Please design the plate that closes each end of the bridge's side beams and stops the bridge if it overruns.

Datum: the underside of the beam, on its centreline. The beam is a welded steel section, 180 mm wide and 215 mm high. It has a 15 mm sole, then an 80 x 100 mm tube, then an open-topped channel whose 12 mm floor lies from 115 to 127 mm up. Your plate is fixed to the sawn end of this section.

A 50 mm polyurethane buffer sits inside the channel against your inner face, with its axis 189 mm up. It has an M10 stud, 10 mm long. A cover strip over the buffer takes three M10 screws from above, at 0 and ±70 mm, 10 mm out from the sawn end.

At its peak the bridge drive can push 12 kN into one buffer. The beam stands in spray. We need 120 a year.

The plate only has to close a section and take a push, so I cut it by laser from S235 to the section's own outline, 180 x 215 mm. It is welded on, then tapped, so that heat can't spoil the threads.

Thickness comes from the top edge. The cover's M10 screws go into that edge, and 20 mm leaves 5 mm of steel on each side of the thread. It is also ample for the buffer. Taken as a cantilever from the channel's floor, 12 kN x 62 mm over 12,000 mm³ gives 62 MPa, and the channel's walls help as well.

The buffer's hole is blind, with 10 mm of thread, so no water gets in through the outer face. The cover's threads are 17 mm deep. The middle one ends 4 mm above the buffer's thread, though its drill point breaks into that hole. Spray could creep down the middle screw to the buffer's stud, so that screw goes in with thread sealant.

CAD program (build123d, mm):

```python
"""Track end, lying on its outer face: y is up from the beam's underside, and z runs toward the beam."""

import math
from build123d import *

TRACK_W = 180
TRACK_END_T = 20
SOLE_Z, SOLE_T = 1125, 15
WEB_H = 100
TROUGH_H = 100
TROUGH_Z = SOLE_Z + SOLE_T + WEB_H
TRACK_TOP = TROUGH_Z + TROUGH_H
CAP_BOLTS = (-70, 0, 70)
TRACK_BUFFER_Z = 1314
BUFFER_STUD = 10
PITCH = {4: 0.7, 5: 0.8, 6: 1, 8: 1.25, 10: 1.5, 12: 1.75, 16: 2, 20: 2.5}
FRONT = Rot(90, 0, 0)
BACK = Rot(0, 0, 180) * FRONT


def tan(degrees):
    return math.tan(math.radians(degrees))


def half_section(outside, inside=(), edge=1.0):
    """The face that is revolved about Z. Steps rise from z = 0 as (diameter, length), or (from, to, length) for a cone; square outer corners are chamfered."""

    def side(steps):
        z, points = 0, []
        for *diameters, length in steps:
            points += [(diameters[0] / 2, z), (diameters[-1] / 2, z + length)]
            z += length
        return points

    outer = side(outside)
    inner = side(inside or [(0, outer[-1][1])])
    loop = [Vector(r, z) for r, z in outer + inner[::-1]]
    loop = [p for p, before in zip(loop, loop[-1:] + loop) if (p - before).length > 1e-6]
    corners = []
    for before, p, after in zip(loop[-1:] + loop, loop, loop[1:] + loop[:1]):
        come, go = p - before, after - p
        if edge and p.X > 0 and come.normalized().cross(go.normalized()).Z > 0.99:
            size = min(edge, come.length * 0.3, go.length * 0.3)
            corners += [p - come.normalized() * size, p + go.normalized() * size]
        else:
            corners.append(p)
    return Face(Wire.make_polygon([(p.X, 0, p.Y) for p in corners]))


def tapped(d, depth, places, pitch=None):
    """Blind tapped holes in the open part: thread, three pitches of core hole, and the drill's point."""
    pitch = pitch or PITCH[d]
    core = round(d - pitch, 1)
    tool = half_section([(0, core, core / 2 / tan(59)), (core, 3 * pitch), (d, depth)], edge=0)
    with Locations(*places):
        add(Solid.revolve(tool.moved(Pos(0, 0, -tool.bounding_box().max.Z)), 360, Axis.Z), mode=Mode.SUBTRACT)


height = TRACK_TOP - SOLE_Z
with BuildPart() as end:
    with BuildSketch():
        Rectangle(TRACK_W, height, align=(Align.CENTER, Align.MIN))
    extrude(amount=TRACK_END_T)
    tapped(10, 17, [Pos(x, height, TRACK_END_T / 2) * BACK for x in CAP_BOLTS])
    tapped(10, BUFFER_STUD, [Pos(0, TRACK_BUFFER_Z - SOLE_Z, TRACK_END_T)])

result = end.part
```
